The outlet of an oil diffusion vacuum pump rises from a flat side arm. This part is the upright vessel between the arm's roof and the outlet flange. Stray oil vapour condenses on its wall.

Heights are from the roof's upper face.
- Foot: joins the flat roof vacuum-tight, round a 157 mm hole.
- Top: enters a socket of 165.5 bore in the flange, whose shoulder lies at 190.
- Outside: two water channels, each 22 high, are welded round it, centred at 41 and 142. They must cool the whole wall.
- Inside: a baffle 146 across hangs in it and lifts out upwards.
- Condensed oil must run back into the arm without pooling.
- Load: vacuum inside, 1 bar outside.
- Supply: 60 a year. Our tube comes in 6 m bars.

A plain length of tube does this job, so I saw it from stock, 165 outside with a 4 wall and 190 long. Thirty pieces fit in a 6 m bar, so two bars cover the year.

Pressure doesn't decide the wall: the hoop stress is 0.1 × 165 ÷ (2 × 4) = 2.1 MPa, in compression. Even a long tube of this section would buckle only at 2 × 210,000 ÷ 0.91 × (4 ÷ 165)³ = 6.6 MPa, and the air outside presses with 0.1. Drainage does. A 4 wall gives a bore of 157, flush with the roof's hole, so oil runs down past the joint with no ledge to hold it. It also leaves 5.5 round the baffle.

The material is S235. Between the two channels lies 79 of wall that is cooled mainly by conduction, and stainless would conduct about a third as well. S235 also welds readily to the roof, flange and channels. The outside is painted against rust. The inside stays bare, because paint would give off gas in the vacuum.

There are no holes in the wall, so the only vacuum joints are the two end welds.

CAD program (build123d, mm):

```python
"""Pot."""

from build123d import *

POT_D = 165
POT_T = 4
ARM_TOP = 215
FORE_Z = 403
FORE_SOCKET = 2
POT_H = FORE_Z + FORE_SOCKET - ARM_TOP
LOW = (Align.CENTER, Align.CENTER, Align.MIN)
CUT = Mode.SUBTRACT


def rod(d, z0, z1, mode=Mode.ADD):
    with Locations((0, 0, z0)):
        Cylinder(d / 2, z1 - z0, align=LOW, mode=mode)


d = POT_D
bore = POT_D - 2 * POT_T
h = POT_H

with BuildPart() as p:
    rod(d, 0, h)
    if bore:
        rod(bore, 0, h, CUT)

result = p.part
```
